Two of a quadcopter's four rotors turn clockwise, seen from above. This is their propeller.

1. Thrust: 15 N upward at 30,000 rpm. Pitch speed there: at least 33 m/s.
2. The next rotor, of equal size, has its axis 140 mm away. The discs must not touch when the arms flex.
3. It sits on a 5 mm shaft, on a flat face 11 mm in diameter. An M5 nut 6 mm high, with an 11 mm flange, clamps it. The shaft ends 14.5 mm above the face and must pass through the nut.
4. The motor gives up to 0.22 N m.
5. It hits grass and branches. It should bend before it breaks, and be cheap to replace.
6. 4,000 a year, plus spares.

A cheap part that must bend before it breaks suits injection-moulded polycarbonate. Three blades give the thrust in a disc of 129.4 mm, which leaves 10.6 mm to the next one.

The pitch is 74 mm: at 500 turns a second that is 37 m/s. Near the hub a true helix would stand too steep for a low hub, so the blade angle stops at 27 degrees inside a radius of 23 mm.

A blade of constant section would carry ρω²R²/2 = 25 MPa from its own pull. These taper from 3.2 mm thick at the root to about 1 mm near the tip, so the pull stresses them less. Bending from lift comes on top, and a spin test must confirm the sum. The outer blade is kept just over 1 mm so that the plastic fills it; only the edges and the very tip run thinner, to 0.3 mm at the rear edge.

The hub is 13 mm wide, to cover the nut's flange, and 6.5 high, so the shaft stands 2 mm out of the nut. Its bore is reamed to 5 mm for balance.

The model, in build123d:

```python
"""Propeller CW."""

import functools
import math
from build123d import *

SHAFT_D = 5
PROP_PITCH, ROOT_ANGLE, BLADES, HUB_D, HUB_H, CAMBER, TRAILING_T = 74, 27, 3, 13, 6.5, 0.045, 0.3
LEAST_WALL, FEATHER = 1, 1.1
BLADE_ROWS = [(4, 4, -4.2, 3.2, 3.2), (7, 4.1, -4.4, 3.3, 3), (11, 5.1, -4.9, 3.4, 2.4), (16, 6, -6, 3.6, 1.8), (23, 6.8, -7.2, 3.8, 1.45), (30, 7, -7.1, 4, 1.3), (40, 6.7, -5.3, 4.3, 1.2),
              (50, 5.6, -3.4, 4.6, 1.1), (57, 4.3, -2.4, 4.7, 1.05), (62, 2.7, -1.9, 4.7, 1.05), (64.7, 0.6, -1.7, 4.6, 0.8)]
UP = (Align.CENTER, Align.CENTER, Align.MIN)


def blade_depth(thick, chord, t):
    """An elliptical nose, and a parabolic tail down to the trailing edge; both are as long as the mould's least wall allows."""
    run = lambda share, most: min(FEATHER / (1 - math.sqrt(1 - min(share, 1))), most * chord)
    rise = lambda way, length: 1 - max(1 - way / length, 0) ** 2
    nose, tail = run((LEAST_WALL / thick) ** 2, 0.35), run((LEAST_WALL - TRAILING_T) / (thick - TRAILING_T), 0.65)
    return math.sqrt(rise((1 - t) * chord, nose)) * (TRAILING_T + (thick - TRAILING_T) * rise(t * chord, tail))


def blade_line(row, t, lift=0):
    """A point across a blade: t runs from the trailing edge (0) to the leading edge (1), lift from the underside (-1) to the back (1)."""
    r, lead, trail, z, thick = row
    slope, chord = min(PROP_PITCH / (2 * math.pi * r), math.tan(math.radians(ROOT_ANGLE))), lead - trail
    slant = math.hypot(1, slope)
    skin = lift and lift * slant * blade_depth(thick, slant * chord, t) / 2
    return Vector(r, trail + t * chord, z + (t - 0.5) * chord * slope + 4 * CAMBER * chord * t * (1 - t) + skin)


def blade_section(row):
    steps = range(-12, 13)
    points = [blade_line(row, math.cos(k * math.pi / 24) ** 2, math.copysign(1, k)) for k in steps]
    return Face(Wire([Edge.make_spline(points, parameters=list(steps)), Edge.make_line(points[-1], points[0])]))


@functools.cache
def make_propeller_ccw():
    with BuildPart() as blade:
        loft([blade_section(row) for row in BLADE_ROWS])
    with BuildPart() as part:
        Cone(HUB_D / 2, HUB_D / 2 - 0.07, HUB_H, rotation=(0, 0, 180 / BLADES), align=UP)
        with PolarLocations(0, BLADES):
            add(blade.part)
        Hole(SHAFT_D / 2)
    return part.part


result = mirror(make_propeller_ccw(), Plane.XZ)
```
